A vacuum pump has a single vane that passes right through its rotor and divides the chamber. We need 300,000 of them a year. Take the rotor's axis as datum. The slot is 9 mm wide, and its guiding walls lie between 27.5 and 36.4 mm radius on both sides. Every chord of the chamber through the axis takes a vane of 108 mm overall; allow 0.4 mm of lengthwise play. The vane slides 17.5 mm each way once a turn, at up to 2,500 rpm, and then reaches 35 mm out of the rotor.

Each end carries a separate sealing cap that adds 3 mm of length and has a tongue 3 mm wide and 5 mm long, which must float. The chamber is 22.00 mm deep on the bench, and about 21.92 mm when bolted, evacuated and at 150 °C. Cold oil can load the projecting part with 185 N at its middle. Low mass matters, as the vane's inertia presses the caps on the wall.

Inertia decides the material. In PPS with 40% glass the vane weighs about 21 g; in steel the same shape would weigh 100 g and press more than four times as hard. PPS also stands oil at 150 °C.

Length is 108 − 0.4 − 2 × 3 = 101.6 mm and thickness 8.8 mm, for 0.2 mm of play in the slot. Height is 21.70 mm: at 150 °C it grows about 0.17 mm across the fibres, which leaves 0.05 mm. That is tight, so one machining pass sets the height to ±0.015 mm.

Six pockets, about 4 mm wide, pass through the height and keep the moulded walls near 2.3 mm, except between each end pocket and the groove, where 4.7 mm is left. The load of 185 N, 17.5 mm beyond the rotor's edge, bends the cored section to about 13 MPa. As the pockets are open through the height, the two walls beside a pocket must also carry the shear by bending: 92 N each, on a lever of about 4.2 mm, adds 20 MPa. The sum of about 33 MPa is well below the 150 MPa or so at which cold PPS with 40% glass breaks. The grooves in the ends are 3.25 mm wide at the mouth and 5.25 mm deep, with 1° of draft, so the tongues stay free.

CAD program (FreeCAD, mm):

```python
"""Vane."""

from math import radians, tan
import FreeCAD as App
import Part
from FreeCAD import Vector


def slope(length, angle):
    return length * tan(radians(angle))


CHORD = 108
DEPTH = 22
VANE_END_PLAY = 0.3
TIP_PLAY, SLOT_PLAY, MOULDED_PLAY = 0.4, 0.2, 0.25
SLOT_W = 9
VANE_T, NOSE, TONGUE_W, TONGUE_L = SLOT_W - SLOT_PLAY, 3, 3, 5
VANE_L, VANE_H = CHORD - TIP_PLAY - 2 * NOSE, DEPTH - VANE_END_PLAY
POCKETS, POCKET_PITCH, POCKET_L, POCKET_W = 6, 14, 11.5, 4


def vane_pockets(reach):
    """Cores that meet at half height and reach so far to each side."""
    x = (POCKET_L - POCKET_W) / 2
    inner = POCKET_W / 2
    outer = inner + slope(reach, 0.6)
    middle = Part.Face(Part.makePolygon([
        Vector(-x, -inner, 0),
        Vector(-x, inner, 0),
        Vector(-x, outer, reach),
        Vector(-x, -outer, reach),
        Vector(-x, -inner, 0),
    ])).extrude(Vector(2 * x, 0, 0))

    # Half a cone rounds each end
    cone = Part.makeCone(inner, outer, reach, Vector(0, 0, 0), Vector(0, 0, 1), 180)
    ends = [
        cone.rotated(Vector(0, 0, 0), Vector(0, 0, 1), -way * 90).translated(Vector(way * x, 0, 0))
        for way in (1, -1)
    ]
    upper = middle.multiFuse(ends).removeSplitter()
    lower = upper.rotated(Vector(0, 0, 0), Vector(1, 0, 0), 180)
    return [
        core.translated(Vector((i - (POCKETS - 1) / 2) * POCKET_PITCH, 0, 0))
        for core in (upper, lower)
        for i in range(POCKETS)
    ]


def vane_grooves(height):
    deep, half = TONGUE_L + MOULDED_PLAY, (TONGUE_W + MOULDED_PLAY) / 2
    end, z = VANE_L / 2, -height / 2
    groove = Part.Face(Part.makePolygon([
        Vector(end + 2, half + slope(2, 1), z),
        Vector(end - deep, half - slope(deep, 1), z),
        Vector(end - deep, slope(deep, 1) - half, z),
        Vector(end + 2, -half - slope(2, 1), z),
        Vector(end + 2, half + slope(2, 1), z),
    ])).extrude(Vector(0, 0, height))
    return [groove, groove.rotated(Vector(0, 0, 0), Vector(0, 0, 1), 180)]


# Cored bar with a groove in each end
vane = Part.makeBox(VANE_L, VANE_T, VANE_H, Vector(-VANE_L / 2, -VANE_T / 2, -VANE_H / 2))
for core in vane_pockets(VANE_H):
    vane = vane.cut(core)
for groove in vane_grooves(VANE_H):
    vane = vane.cut(groove)

result = vane
Part.show(result)
```
